- Drives a robot wrist's first gear stage from a small servo motor.
- Datum: the motor's flange face.
- Shaft: 8 mm, with a 2 mm key, from a shoulder at 8 to its end at 22.5. An M3 screw and a 12 mm washer hold the pinion on.
- Mating wheel: module 0.8, 40 teeth, 8 mm wide, at 14 to 22; centre distance 24 mm.
- A plate with a 30 mm bore reaches to 13. Beyond it the room is 20 mm across and ends at 27.
- Torque: 0.64 N m rated, about 1.1 peak, both ways, at about 5,000 rpm.
- Greased, two shifts a day.
- 8,000 a year, two in each robot.

A 24 mm centre distance with a 40-tooth wheel of module 0.8 leaves 20 teeth here, a 2:1 step. Over the tips it is 17.6 mm, which fits the 20 mm room.

The teeth are 10 mm wide and run from 13 to 23, so they overlap the wheel by 1 mm at each end and small errors in position do not cost contact. A 13 mm hub, 5 mm long, carries them out from the shaft's shoulder. The pinion ends 0.5 mm beyond the shaft, so the washer clamps the gear and not the shaft.

At peak the tooth force is 1.1/0.008 = 138 N, or about 67 MPa at the root. The flanks wear first, so it is 16MnCr5, turned, hobbed and case-hardened. The keyway leaves 2 mm of steel below the tooth roots.

CAD program (CadQuery, mm):

```python
"""Wrist pinion. z = 0 is its outer end, 23 from the motor's flange face, and z points back toward the motor."""

import math
import cadquery as cq

EDGE = 0.5
PRESSURE = math.radians(20)
KEY = (2, 1)  # DIN 6885: width, depth in the hub

module = 0.8
count = 20
width = 10
bore = 8
hub_d = 13
hub = 5
backlash = 0.06  # of the module, off its teeth


def half_tooth(count, radius, thickness):
    """Half the angle of an involute tooth of 20 degrees, in degrees. The radius, and the thickness at the pitch circle, are in modules."""
    roll = math.acos(min(count / 2 * math.cos(PRESSURE) / radius, 1))
    return math.degrees(thickness / count + math.tan(PRESSURE) - PRESSURE - math.tan(roll) + roll)


def flank(r, k, way):
    angle = math.radians(360 * k / count + way * half_tooth(count, r / module, math.pi / 2 - backlash))
    return r * math.cos(angle), r * math.sin(angle)


def teeth():
    """A spur gear's teeth, one of them centred on x."""
    pitch_r = module * count / 2
    root_r, tip_r = pitch_r - 1.25 * module, pitch_r + module
    foot_r = pitch_r * math.cos(PRESSURE)

    outline = cq.Workplane("XY").moveTo(*flank(root_r, 0, -1))
    for k in range(count):
        outline = (
            outline.lineTo(*flank(foot_r, k, -1))
            .threePointArc(flank(pitch_r, k, -1), flank(tip_r, k, -1))
            .lineTo(*flank(tip_r, k, 1))
            .threePointArc(flank(pitch_r, k, 1), flank(foot_r, k, 1))
            .lineTo(*flank(root_r, k, 1))
        )
        if k < count - 1:
            outline = outline.lineTo(*flank(root_r, k + 1, -1))
    return outline.close()


rim = teeth().extrude(width).cut(cq.Workplane("XY").circle(hub_d / 2 - EDGE - 0.1).extrude(width))

sleeve = (
    cq.Workplane("XY")
    .circle(hub_d / 2)
    .circle(bore / 2)
    .extrude(width + hub)
    .faces("|Z")
    .edges()
    .chamfer(0.3)
)

keyway = cq.Workplane("XY").box(bore / 2 + KEY[1], KEY[0], width + hub, centered=(False, True, False))

result = rim.union(sleeve).cut(keyway)
```
